- Frames the window of a stereo camera in the nose of an orchard robot; holds its cover glass and keeps water out.
- Datum: the window's centre, on the inner face of the nose wall; forward is positive.
- Wall: 2 mm steel with an opening of 219 × 47 mm, corners R2. Two M4 studs point inward at 116 mm to each side; their feet are 5.5 mm across.
- Glass: 192 × 30 × 2 mm with round ends.
- Camera: also 192 × 30 mm with round ends. Its front stands at −1 mm, 0.5 mm behind the glass.
- Camera bracket: two 2 mm feet on the same studs, clamped against the bezel's back at −4 mm.
- Branches scrape along the nose; rain and hosing.
- 60 a year.

Glass, camera and wall all meet in this piece, at different depths. I mill it from flat aluminium bar: 60 a year don't pay for a mould, and the steps come out true to each other.

A flange of 256 × 62 mm and 4 mm thick lies behind the wall. It laps the opening by 18.5 mm at the ends and 7.5 mm above and below, which gives the sealant a broad bed. The front part, 218 × 46 mm, fills the opening with 0.5 mm all round and stands 1.5 mm proud.

From behind, a round-ended pocket of 192.6 × 30.6 mm takes the glass and the camera's front. It stops at a lip 2 mm thick, whose opening of 187 × 25 mm covers the glass's edge by 2.5 mm. The glass thus lies 2 mm below the front face, where a passing branch rides on the frame.

The stud holes are 6 mm, to clear the studs' feet. The bezel is anodised.

The part in build123d (millimetres):

```python
"""Bezel."""

from build123d import *

SKIN = 2
BEZEL_L = 218
BEZEL_H = 46
BEZEL_PROUD = 1.5
CAMERA_L = 192
CAMERA_H = 30
BEZEL_FLANGE = 4
CAMERA_STUD = 116
BEZEL_R, BEZEL_BACK, STUD_HOLE, GLASS_PLAY, GLASS_LIP = 2, (128, 31, 4), 6, 0.6, 2.5


def outline(points, plane=Plane.XY):
    """A closed outline; a third number rounds that corner."""
    with BuildSketch(plane) as sketch:
        Polygon(*[p[:2] for p in points], align=None)
        for x, y, radius in (p for p in points if len(p) > 2):
            fillet(sketch.vertices().sort_by_distance((x, y))[0], radius)
    return sketch.sketch


def oblong(x0, x1, y0, y1, radius, plane=Plane.XY):
    return outline([(x0, y0, radius), (x1, y0, radius), (x1, y1, radius), (x0, y1, radius)], plane)


def holes(d, at, plane=Plane.XY):
    """Holes right through, square to the plane."""
    with Locations(*[plane.location * Pos(x, y) for x, y in at]):
        Hole(d / 2)


GLASS_FRONT = SKIN + BEZEL_PROUD - 2
CAMERA_STUDS = [(-CAMERA_STUD, 0), (CAMERA_STUD, 0)]

x, y, radius = BEZEL_BACK
with BuildPart() as part:
    extrude(oblong(-x, x, -y, y, radius), -BEZEL_FLANGE)
    extrude(oblong(-BEZEL_L / 2, BEZEL_L / 2, -BEZEL_H / 2, BEZEL_H / 2, BEZEL_R), SKIN + BEZEL_PROUD)
    with BuildSketch(Plane.XY.offset(GLASS_FRONT)):
        SlotOverall(CAMERA_L + GLASS_PLAY, CAMERA_H + GLASS_PLAY)
    extrude(amount=-2 * BEZEL_FLANGE, mode=Mode.SUBTRACT)
    with BuildSketch():
        SlotOverall(CAMERA_L - 2 * GLASS_LIP, CAMERA_H - 2 * GLASS_LIP)
    extrude(amount=2 * BEZEL_FLANGE, mode=Mode.SUBTRACT)
    holes(STUD_HOLE, CAMERA_STUDS)

result = part.part
```
